We need the frame of a 0.8 kg, 220 V servo drive. It also sheds its power chips' heat to 40 C air, without a fan. Datum: the drive's front lower left corner; x right, y back, z up, in mm.

- Cabinet wall at y 135: M4 screws at x 4.8, z 4 and 161.
- Power board, underside at x 19.5: M3 screws at (y, z) 30,11; 76,11; 121,11; 121,151; 25,62; 50,62; 25,124; 58,151.
- Cooled faces at x 13.8: module 44.4 x 22 at 101.75,108, two M3 screws 39.3 apart; rectifier 15.2 square at 93.25,34, one M3.
- Display board, back at y 11.5: M2.5 screws at x 10.5 and 29, z 133.5.
- Earth: two M4 screws from below at (x, y) 8,30 and 8,42.
- Case: 42 wide, 165 high, open left of x 18.5 behind y 77 for the heat sink, with vents above and below at the left in front of that. It slides on from the front, snaps at z 27.5 and 137.5; y 133.2 right, 75.2 left.

Drives hang 50 apart. 20,000 a year.

Frame, wall mount and heat sink share one path for heat, so I make them one piece. At 20,000 a year a die casting in A380 pays for its tool and needs no joint between pads and fins.

A 4 mm plate at x 9 to 13 stands on a 4 mm back plate. Eleven upright fins on its left let warm air rise: five reach x 1.5 and six reach x 3.2. They have 3.5 degrees of draft to leave the die.

Module and rectifier sit on pads 0.8 mm above the plate. Only the pads, the screw bosses and the other seats are milled; the rest stays as cast. The eight M3 bosses are 6.5 mm across and lift the board 6.5 mm off the plate, which leaves room for the chips under it. A bar across the front takes the display board.

The upper wall screw has a round hole and the lower one an open slot, so the drive can be lowered onto a screw that's already in. Four barbs, 10 mm wide, catch the case.

CAD program (FreeCAD, mm):

```python
"""Chassis."""

import FreeCAD as App
import Part
from FreeCAD import Vector
from math import radians, sin, tan

STOCK = 0.4  # machining stock on die castings
WIDTH, DEPTH, HEIGHT = 42, 135, 165
EDGE_R = 1.5
SINK_X, SINK_Y = 18.5, 77  # the corner that the heat sink takes
SNAPS_Z = (27.5, 137.5)
BARB_W = 10
BARB_H = 0.9
SKIRT_Z = 10  # the side wall covers the back plate's edge from this far from each end
RIGHT_CATCH_Y, LEFT_CATCH_Y = 133.2, 75.2
PLATE_X0, PLATE_X1, PLATE_Y, PLATE_INSET, PLATE_STEP = 9, 13, 5, 5, (16, 126)
BACK_T, BACK_DRAFT, BACK_EDGE_X, RIM_T, FIN_END_H = 4, 1.1, 40.2, 4, 2
BAFFLE_Y, BAFFLE_X, BAFFLE_INSET = 74.7, 2.3, 2.5
FINS, FIN_Y, FIN_PITCH, FIN_T, FIN_X, FIN_Z0, FIN_Z1, FIN_DRAFT = 5, 88.5, 9.5, 2.9, 1.5, 19, 157, 3.5
INNER_FINS, INNER_FIN_Y, INNER_FIN_X = 6, 19.5, 3.2  # in the flue between the left rows of vents
MOUNT_X, MOUNT_INSET, MOUNT_D = 4.8, 4, 4.5  # M4 hole at the top, slot at the bottom; a head of 8 clears the plate
EARTH_SCREWS = [(8, 30), (8, 42)]
EARTH_Z = 4.5
EARTH_BOSS = (9.2, 12)
EARTH_WINDOW = (3.2, 12.8, 17, 55)
PAD_X = 13.8
BOSS_D = 6.5
POWER_X = 19.5
POWER_SCREWS = [(30, 11), (76, 11), (121, 11), (121, 151)]
STANDOFFS = [(25, 62), (50, 62), (25, 124), (58, 151)]
MODULE_AT = (101.75, 108)
MODULE_SIZE = (44.4, 22, 5.4)
MODULE_PITCH = 39.3
BRIDGE_AT = (93.25, 34)
BRIDGE_SIZE = (15.2, 15.2, 5.3)
HOT_SCREWS = [(MODULE_AT[0] - MODULE_PITCH / 2, MODULE_AT[1]), (MODULE_AT[0] + MODULE_PITCH / 2, MODULE_AT[1]), BRIDGE_AT]
DISPLAY_Y = 11.5
DISPLAY_BAR, DISPLAY_RELIEF = (7.5, 31.5, 19, 6.6), (14, 25.5, 2.2)  # the chassis carries the display board: x from, x to, back, height; room for the socket's legs
DISPLAY_SCREWS = [(10.5, 133.5), (29, 133.5)]
TAP_DRILL = {2: 1.6, 2.5: 2.05, 3: 2.5, 4: 3.3}
BOSS_TAP, DISPLAY_TAP, EARTH_TAP = (5.4, 6.3), (5.2, 6), (8.7, 9.8)
X, Y, Z = Vector(1, 0, 0), Vector(0, 1, 0), Vector(0, 0, 1)


def slope(degrees):
    return tan(radians(degrees))


def block(x0, x1, y0, y1, z0, z1):
    """A box between limits."""
    return Part.makeBox(x1 - x0, y1 - y0, z1 - z0, Vector(x0, y0, z0))


def outline(points):
    """A face in XY through corners (x, y) or (x, y, radius)."""
    points = list(points)
    if sum(a[0] * b[1] - a[1] * b[0] for a, b in zip(points, points[1:] + points[:1])) < 0:
        points.reverse()
    corners = [Vector(p[0], p[1], 0) for p in points]
    bends = []
    for i, p in enumerate(points):
        corner = corners[i]
        if len(p) == 2:
            bends.append((corner, None, corner))
            continue
        radius = p[2]
        a = (corners[i - 1] - corner).normalize()
        b = (corners[(i + 1) % len(corners)] - corner).normalize()
        half = a.getAngle(b) / 2
        middle = corner + (a + b).normalize() * (radius / sin(half) - radius)
        bends.append((corner + a * (radius / tan(half)), middle, corner + b * (radius / tan(half))))
    edges = []
    for i, (start, middle, end) in enumerate(bends):
        edges.append(Part.LineSegment(bends[i - 1][2], start).toShape())
        if middle is not None:
            edges.append(Part.Arc(start, middle, end).toShape())
    return Part.Face(Part.Wire(edges))


def rectangle(x0, x1, y0, y1, radius=0):
    return outline([(x, y, radius) if radius else (x, y) for x, y in ((x0, y0), (x1, y0), (x1, y1), (x0, y1))])


def extrude(face, plane, amount, taper=0):
    """A face in XY, put on a drive plane and extruded along its normal."""
    if taper:
        tip = face.makeOffset2D(-abs(amount) * slope(taper), 2).Wires[0]
        solid = Part.makeLoft([face.OuterWire, tip.translated(Z * amount)], True, True)
    else:
        solid = face.extrude(Z * amount)
    return solid.transformed(plane.toMatrix())


def tapped(at, way, size, thread, drilled, point=140):
    """The tools for a tapped hole that starts at a point and goes along a direction."""
    r = TAP_DRILL[size] / 2
    return [
        Part.makeCylinder(size / 2, thread, at, way),
        Part.makeCylinder(r, drilled, at, way),
        Part.makeCone(r, 0, r / slope(point / 2), at + way * drilled, way),
    ]


def side(x):
    """A drive plane that looks to the right; its x and y are the drive's y and z."""
    return App.Placement(Vector(x, 0, 0), App.Rotation(Y, Z, X))


def left_side(x):
    """A drive plane that looks to the left; its x and y are the drive's z and y."""
    return App.Placement(Vector(x, 0, 0), App.Rotation(Z, Y, -X))


def front(y):
    """A drive plane that looks to the front; its x and y are the drive's x and z."""
    return App.Placement(Vector(0, y, 0), App.Rotation(X, Z, -Y))


def back_face_y(x):
    """The drafted front of the chassis' back plate."""
    return DEPTH - BACK_T + abs(x - PLATE_X1) * slope(BACK_DRAFT)


def hot_pads(more=0):
    """The pads under power module and rectifier, as (y from, y to, z from, z to)."""
    return [(y - size[0] / 2 - more, y + size[0] / 2 + more, z - size[1] / 2 - more, z + size[1] / 2 + more) for (y, z), size in ((MODULE_AT, MODULE_SIZE), (BRIDGE_AT, BRIDGE_SIZE))]


def chassis_casting():
    rear, (step_y, step_z) = DEPTH - 2, PLATE_STEP
    low = [(rear, 0), (SINK_Y + 0.2, 0), (SINK_Y + 0.2, BAFFLE_INSET), (BAFFLE_Y - 4, BAFFLE_INSET), (BAFFLE_Y - 8, PLATE_INSET)]
    plate = low + [(PLATE_Y, PLATE_INSET, 1.5), (PLATE_Y, step_z, 1.5), (step_y, step_z, 1.5), (step_y, HEIGHT - PLATE_INSET, 3)] + [(y, HEIGHT - z) for y, z in low[::-1]]
    lean = lambda x: abs(x - PLATE_X1) * slope(BACK_DRAFT)

    # back plate, drafted from the parting at the main plate's inner face
    casting = outline([(0, back_face_y(0)), (PLATE_X1, back_face_y(PLATE_X1)), (WIDTH, back_face_y(WIDTH)), (WIDTH, DEPTH), (0, DEPTH)]).extrude(Z * HEIGHT)
    ends = [(0, lean(0), EDGE_R), (PLATE_X1, 0), (WIDTH, lean(WIDTH), EDGE_R), (WIDTH, SKIRT_Z - 0.3), (BACK_EDGE_X, SKIRT_Z - 0.2)]
    casting = casting.common(extrude(outline(ends + [(p[0], HEIGHT - p[1], *p[2:]) for p in ends[::-1]]), front(DEPTH), BACK_T + 1))
    casting = casting.fuse(extrude(outline([(p[1], p[0], *p[2:]) for p in plate]), left_side(PLATE_X1), PLATE_X1 - PLATE_X0, 2.5))

    # notches in the plate's top edge leave a tooth in line with each of the five rear fins
    notches = []
    for y in (FIN_Y + k * FIN_PITCH for k in range(FINS + 1)):
        gap = y - FIN_PITCH + FIN_T / 2, min(y - FIN_T / 2, DEPTH - BACK_T)
        notches.append(extrude(rectangle(*gap, HEIGHT - FIN_END_H, HEIGHT + 2, 0.8), side(PLATE_X0), PLATE_X1 - PLATE_X0, FIN_DRAFT))
    casting = casting.cut(notches)

    # rims that close the case's top and bottom, the baffle that closes its left wall, and the fins
    added = []
    for z in (0, HEIGHT - RIM_T):
        added.append(extrude(rectangle(SINK_Y + 0.2, rear, z, z + RIM_T), side(PLATE_X1), SINK_X - 0.2 - PLATE_X1, FIN_DRAFT))
    added.append(extrude(rectangle(BAFFLE_INSET + 0.2, HEIGHT - BAFFLE_INSET - 0.2, BAFFLE_Y - 1.6, BAFFLE_Y + 1.6), left_side(PLATE_X0), PLATE_X0 - BAFFLE_X, FIN_DRAFT))
    for count, first, tip in ((FINS, FIN_Y, FIN_X), (INNER_FINS, INNER_FIN_Y, INNER_FIN_X)):
        for y in (first + k * FIN_PITCH for k in range(count)):
            added.append(extrude(rectangle(FIN_Z0, FIN_Z1, y - FIN_T / 2, y + FIN_T / 2, 0.8), left_side(PLATE_X0), PLATE_X0 - tip, FIN_DRAFT))

    # barbs for the case
    for z in SNAPS_Z:
        for x, way, catch in ((BACK_EDGE_X, 1, RIGHT_CATCH_Y), (BAFFLE_X, -1, LEFT_CATCH_Y)):
            barb = [(x - way * 0.2, catch - 1.65), (x, catch - 1.65), (x + way * BARB_H, catch - 0.4), (x + way * BARB_H, catch - 0.1), (x - way * 0.2, catch - 0.05)]
            added.append(outline(barb).extrude(Z * BARB_W).translated(Z * (z - BARB_W / 2)))

    for y, z in POWER_SCREWS + STANDOFFS:
        added.append(Part.makeCone(BOSS_D / 2 + 0.3, BOSS_D / 2, POWER_X + STOCK - PLATE_X1, Vector(PLATE_X1, y, z), X))
    for pad in hot_pads(0.5):
        added.append(extrude(rectangle(*pad, 1), side(PLATE_X1), PAD_X + STOCK - PLATE_X1, 10))
    for _, y in EARTH_SCREWS:
        added.append(extrude(rectangle(EARTH_Z - 2 * STOCK, EARTH_Z + EARTH_BOSS[1], y - EARTH_BOSS[0] / 2, y + EARTH_BOSS[0] / 2, 0.8), left_side(PLATE_X1), PLATE_X1 - INNER_FIN_X, 2))

    # the bar that carries the display board
    x0, x1, back, height = DISPLAY_BAR
    bar = rectangle(DISPLAY_Y - 2 * STOCK, back, DISPLAY_SCREWS[0][1] - height / 2, DISPLAY_SCREWS[0][1] + height / 2, 0.6)
    for end in (x0, x1):
        added.append(extrude(bar, side(PLATE_X1), end - PLATE_X1, 1.3))
    casting = casting.multiFuse(added)

    # mounting hole and slot
    r = MOUNT_D / 2 + 0.3
    hole = Part.makeCone(r, r - BACK_T * slope(4), BACK_T, Vector(MOUNT_X, DEPTH, HEIGHT - MOUNT_INSET), -Y)
    right0, right1 = Vector(MOUNT_X + r, -MOUNT_INSET, 0), Vector(MOUNT_X + r, MOUNT_INSET, 0)
    left0, left1 = Vector(MOUNT_X - r, -MOUNT_INSET, 0), Vector(MOUNT_X - r, MOUNT_INSET, 0)
    slot = Part.Face(Part.Wire([
        Part.LineSegment(right0, right1).toShape(),
        Part.Arc(right1, Vector(MOUNT_X, MOUNT_INSET + r, 0), left1).toShape(),
        Part.LineSegment(left1, left0).toShape(),
        Part.Arc(left0, Vector(MOUNT_X, -MOUNT_INSET - r, 0), right0).toShape(),
    ]))
    return casting.cut([hole, extrude(slot, front(DEPTH), BACK_T, 4)]).removeSplitter()


cuts = [block(PAD_X, POWER_X, *pad) for pad in hot_pads(1)]
for y, z in POWER_SCREWS + STANDOFFS:
    at = Vector(POWER_X, y, z)
    cuts.append(Part.makeCylinder((BOSS_D + 2) / 2, 1, at, X))
    cuts += tapped(at, -X, 3, *BOSS_TAP)
for y, z in HOT_SCREWS:
    cuts.append(Part.makeCylinder(3 / 2, PAD_X - PLATE_X0, Vector(PLATE_X0, y, z), X))
cuts.append(block(0, SINK_X, *EARTH_WINDOW[2:], 0, EARTH_Z))
for x, y in EARTH_SCREWS:
    cuts += tapped(Vector(x, y, EARTH_Z), Z, 4, *EARTH_TAP)
for x0, x1, depth in ((0, WIDTH, 0), DISPLAY_RELIEF):
    cuts.append(block(x0, x1, 0, DISPLAY_Y + depth, PLATE_STEP[1] + 2, HEIGHT))
for x, z in DISPLAY_SCREWS:
    cuts += tapped(Vector(x, DISPLAY_Y, z), Y, 2.5, *DISPLAY_TAP)
chassis = chassis_casting().cut(cuts).removeSplitter()

result = chassis
Part.show(result)
```
